Up to 57 mN m passes through this gear to a robot's wheel shaft, so it drives the most heavily loaded mesh of its greased gearbox. It turns freely on a fixed 2 mm steel pin, between a case boss at z 1.4 and the next gear's end at z 8.4, and both its partners run on one axis 11.75 mm away: a driving pinion of 10 teeth, module 0.5, shift +0.4, from z 6.1 to 9, which turns 3.6 times faster, and a driven wheel of 30 teeth, module 0.6, shift -0.25, from z 1.7 to 6, which turns 3.33 times slower. Another wheel sweeps across from z 9 upward; the yearly need is 6,000.

The driven mesh settles the pinion: nine teeth of module 0.6, running the full 4.3 mm width of its partner. At the stall it carries 57 / 2.7 = 21 N, and 21 / (4.3 x 0.6 x 0.29) gives 28 MPa in the roots. Moulded acetal bears that, helped by full round roots and a shift of +0.35 that thickens the teeth.

The wheel has 36 teeth of module 0.5 and is 1.6 mm thick, from z 6.7 to 8.3. It clears the driven wheel below by 0.7 mm. Its shift of +0.15 stretches the pair to the shared centre distance.

The gear fills the space between boss and neighbour with 0.1 mm of play at each end, so there is no room for a hub. The mould's gate must then sit on the wheel's face, which another wheel sweeps 0.7 mm away. It stands in a dimple 2.4 mm wide and 0.5 deep, which sinks the scar.

CAD program (CadQuery, mm):

```python
"""Third gear."""

import math
import cadquery as cq

# module, count, shift, outside
THIRD_WHEEL = (0.5, 36, 0.15, 19.1)
THIRD_PINION = (0.6, 9, 0.35, 6.9)
PRESSURE_ANGLE = 20
DEDENDUM, ROOT_ROUND = 1.35, 0.55  # in modules; each gap ends in a full round, at least so high
BACKLASH = 0.1
TOOTH_CHAMFER = 0.25  # on the ends that enter the mesh
THIRD_LEVELS = (6.7, 8.3)
THIRD_Z = 1.5
GATE_WELL_D, GATE_WELL_DEPTH = 2.4, 0.5  # sinks the scar on the faces that other gears sweep
THIRD_GATE_R = 5
PIN_BORE = 2.05


def gear_outline(teeth, tooth_at, z):
    """Involute teeth with full round roots, one of them pointing at the angle tooth_at."""
    module, count, shift, outside = teeth
    alpha, step = math.radians(PRESSURE_ANGLE), 2 * math.pi / count
    pitch, tip = module * count / 2, outside / 2
    base = pitch * math.cos(alpha)
    root = pitch + module * (shift - DEDENDUM)
    foot = max(base, root + ROOT_ROUND * module)
    thickness = module * (math.pi / 2 + 2 * shift * math.tan(alpha)) - BACKLASH / 2

    def flank(radius, side, turn):
        angle = math.acos(min(base / radius, 1))
        at = turn + side * (thickness / (2 * pitch) + (math.tan(alpha) - alpha) - (math.tan(angle) - angle))
        return radius * math.cos(at), radius * math.sin(at)

    middle = (foot + tip) / 2
    start = math.radians(tooth_at)
    outline = cq.Workplane("XY", origin=(0, 0, z)).moveTo(*flank(foot, -1, start))
    for k in range(count):  # a tooth and the gap after it
        turn = start + k * step
        outline = (
            outline
            .threePointArc(flank(middle, -1, turn), flank(tip, -1, turn))
            .threePointArc(flank(tip, 0, turn), flank(tip, 1, turn))
            .threePointArc(flank(middle, 1, turn), flank(foot, 1, turn))
            .threePointArc(flank(root, 0, turn + step / 2), flank(foot, -1, turn + step))
        )
    return outline.close()


def toothed(teeth, low, high):
    """A toothed disc between two levels, its teeth chamfered at their lower end and a gap turned toward the axle."""
    module, count, shift, outside = teeth
    tip = outside / 2
    chamfer = (
        cq.Workplane("XZ")
        .polyline([
            (tip - 2 * TOOTH_CHAMFER, low - TOOTH_CHAMFER),
            (tip + TOOTH_CHAMFER, low - TOOTH_CHAMFER),
            (tip + TOOTH_CHAMFER, low + 2 * TOOTH_CHAMFER),
        ])
        .close()
        .revolve(360, (0, 0, 0), (0, 1, 0))
    )
    return gear_outline(teeth, 180 + 180 / count, low).extrude(high - low).cut(chamfer)


def pin_bore(start, top):
    """The room of the pin, widened at both ends."""
    r = PIN_BORE / 2
    return (
        cq.Workplane("XZ")
        .polyline([
            (0, start),
            (r + 0.2, start),
            (r, start + 0.3),
            (r, top - 0.3),
            (r + 0.2, top),
            (0, top),
        ])
        .close()
        .revolve(360, (0, 0, 0), (0, 1, 0))
    )


def gate_well(x, top):
    """The room of the dimple that a pin gate stands in, down from the top."""
    return cq.Workplane(obj=cq.Solid.makeCone(
        GATE_WELL_D / 2 - 0.2, GATE_WELL_D / 2, GATE_WELL_DEPTH,
        pnt=cq.Vector(x, 0, top - GATE_WELL_DEPTH), dir=cq.Vector(0, 0, 1),
    ))


top = THIRD_LEVELS[1]
result = (
    toothed(THIRD_PINION, THIRD_Z, THIRD_LEVELS[0])
    .union(toothed(THIRD_WHEEL, *THIRD_LEVELS))
    .cut(pin_bore(THIRD_Z, top))
    .cut(gate_well(THIRD_GATE_R, top))
)
```
